This part hangs under a soccer robot's 3 mm top deck and carries the pivot of a swinging arm with a ball-gripping tyre. The pivot turns in two 608 bearings (22 x 7 mm), and its axis rises 35° from the horizontal toward the arm. Datum is the point on that axis 3 mm behind the arm's back face; it lies 33.2 mm below the deck's underside. The deck has two 4.5 mm holes, 18 mm apart and level with each other, 31.7 mm from the datum horizontally, on the side away from the arm. A 6 mm pin, parallel to the axis and 22 mm straight down the slope from it, must stand out 9 mm to limit the arm's swing. The tyre can be pushed with 70 N, 84 mm from the axis and 29 mm in front of the datum. Six are needed a year.

The axis slopes and the deck is level, so one end has to be cut at an angle. Flat 6061 bar, 30 x 20 mm, sawn at 35° gives that in one cut, and the bar's faces are then square to the axis.

The bearings sit in seats 8 mm deep, bored from both faces, with a 4 mm lip between them. That puts their middles 11 mm apart. A 70 N push along the axis, 84 mm out from it, gives each bearing 70 x 84 / 11 = 535 N across its bore. At the worst slant one of them sees about 605 N while the arm is clear of its stop. Against the stop, the pin's push of up to 267 N acts 21.5 mm from the rear bearing's middle and puts up to 267 x 21.5 / 11 = 522 N on the front one. The worst slant, at the upper end of the swing, then gives that bearing about 825 N in all, 60% of a 608's static rating of 1370 N, so it holds. The seats are 21.98 mm, a light press, and 4 mm of metal remains at each side.

The pin sees 70 x 84 / 22 = 267 N. It is pressed into a reamed 5.97 mm hole, with 8 mm of metal between hole and bearing seat. Two M4 threads in the sloped end, 10.5 mm deep, take the deck's screws. It is painted black.

CAD program (FreeCAD, mm):

```python
"""Dribbler hanger. The origin is the brief's datum; z runs along the pivot's axis toward the arm, and y up the slope."""

from math import cos, radians, sin, tan

import FreeCAD as App
import Part
from FreeCAD import Vector

HANDS = (1, -1)
PITCH = {2: 0.4, 3: 0.5, 4: 0.7, 5: 0.8, 6: 1.0, 8: 1.25, 12: 1.75}
SEAT_LEAD_IN = 0.4
PRESS = 0.03  # pins and bushes in reamed holes
DECK_T = 3
DECK_TOP = 235
DECK_Z = DECK_TOP - DECK_T
TYRE_AT = (220, 52, 195)
TYRE_RISE = 35
ARM_T = 6
ARM_Z = -23
ARM_PIVOT = (-80, 25)
ARM_STOP_R = 22
ARM_PIN_D = 6
ARM_PIN_SEAT = round(ARM_PIN_D - PRESS, 2)
HANGER_W, HANGER_T, HANGER_BELOW, HANGER_SCREWS = 30, 20, 29, 18
PIVOT_BEARING_D = 22
PIVOT_BEARING_W = 7
HANGER_SEAT = 8
HANGER_HOLE = 18
PIVOT_SEAT_D = PIVOT_BEARING_D - 0.02
PIVOT_SPACER_L = HANGER_T - 2 * HANGER_SEAT
ARM_BACK = ARM_Z - ARM_T / 2
HANGER_Z = ARM_BACK - PIVOT_SPACER_L - PIVOT_BEARING_W + HANGER_SEAT
HANGER_H = (DECK_Z - TYRE_AT[2] - HANGER_Z * sin(radians(TYRE_RISE))) / cos(radians(TYRE_RISE)) - ARM_PIVOT[1]


def lathed(points):
    """The solid of a half section (radius, z) about z."""
    corners = [Vector(r, 0, z) for r, z in points]
    face = Part.Face(Part.makePolygon(corners + corners[:1]))
    return face.revolve(Vector(0, 0, 0), Vector(0, 0, 1), 360)


def drill_point(d):
    return d / 2 / tan(radians(59))


def tapped(d, depth):
    """A blind metric thread, down from the surface, with its tapping hole three pitches deeper."""
    core, floor = (d - PITCH[d]) / 2, -depth - 3 * PITCH[d]
    section = [(0, d), (d / 2, d), (d / 2, -depth), (core, -depth), (core, floor), (0, floor - drill_point(2 * core))]
    return lathed(section)


HANGER_MOUTHS = [
    App.Placement(Vector(i * HANGER_SCREWS / 2, HANGER_H, 0), App.Rotation(Vector(1, 0, 0), TYRE_RISE - 90))
    * App.Placement(Vector(0, 8.5, 0), App.Rotation())
    for i in HANDS
]

back = HANGER_H + HANGER_T * tan(radians(TYRE_RISE))
profile = [(-HANGER_BELOW, 0), (-HANGER_BELOW, -HANGER_T), (back, -HANGER_T), (HANGER_H, 0), (-HANGER_BELOW, 0)]
side = Part.Face(Part.makePolygon([Vector(-HANGER_W / 2, y, z) for y, z in profile]))
hanger = side.extrude(Vector(HANGER_W, 0, 0))

for z in (-HANGER_T, -HANGER_SEAT):
    hanger = hanger.cut(Part.makeCylinder(PIVOT_SEAT_D / 2, HANGER_SEAT, Vector(0, 0, z)))  # N7 seats of two 608 bearings
mouths = [
    e for e in hanger.Edges
    if isinstance(e.Curve, Part.Circle) and abs(e.CenterOfMass.z + HANGER_T / 2) > HANGER_T / 2 - 0.01
]
hanger = hanger.makeChamfer(SEAT_LEAD_IN, mouths)

hanger = hanger.cut(Part.makeCylinder(HANGER_HOLE / 2, HANGER_T, Vector(0, 0, -HANGER_T)))
hanger = hanger.cut(Part.makeCylinder(ARM_PIN_SEAT / 2, HANGER_T, Vector(0, -ARM_STOP_R, -HANGER_T)))
for mouth in HANGER_MOUTHS:
    hanger = hanger.cut(tapped(4, 10.5).transformed(mouth.toMatrix()))

result = hanger
Part.show(result)
```
